This piece joins the steering shaft to the two legs of a front wheel fork on a 250 kg robot vehicle.

Take the wheel's axle as datum. The shaft, of alloy steel 42CrMo4, comes down from above. Its 36 mm collar rests on your part's upper face, 122 mm over the axle, and its 25 mm end reaches 9 mm further down. The legs are upright steel plates, 72 mm apart inside and 80 mm long at the top, fore and aft; their top edges are level with your upper face. The tyre's top is 100 mm above the axle and needs at least 8 mm of air.

When the wheel hits a kerb, 5 kN pushes backward at the axle. The joint is permanent and lives in road spray. We build 60 vehicles a year.

The kerb blow decides the thickness. At the axle, 5 kN acts about 117 mm below the crown's middle, which makes 585 N m. The shaft brings this in at the centre and the legs take it at the sides, so each half of the crown is twisted by 292 N m. On a section of 80 × 10 mm that is about 120 MPa of shear, against some 135 MPa where S235 yields. With 8 mm it would be about 185 MPa.

So the crown is a 72 × 80 mm block of 10 mm S235, laser cut and tumbled. It fills the space between the legs and can be welded along their full 80 mm. Its underside is 12 mm above the tyre.

The 25.3 mm hole lets the shaft drop in until its collar seats, which squares it up. The shaft ends 1 mm inside the lower face, where a second weld can go round it. Its 42CrMo4 hardens and can crack beside a cold weld, so shaft and crown are heated to 200 to 300 °C first, welded with low-hydrogen filler and left to cool slowly. The fork is powder coated once it is welded.

The model, in CadQuery:

```python
"""Fork crown. The origin is the middle of its underside, 112 mm above the wheel's axle; x runs from leg to leg, and z points up."""

import cadquery as cq

FORK_GAP = 72
CROWN_T = 10
CROWN_L = 80
TAPER_BORE = 25

crown = (
    cq.Workplane("XY")
    .rect(FORK_GAP, CROWN_L)
    .circle((TAPER_BORE + 0.3) / 2)
    .extrude(CROWN_T)
)

result = crown
```
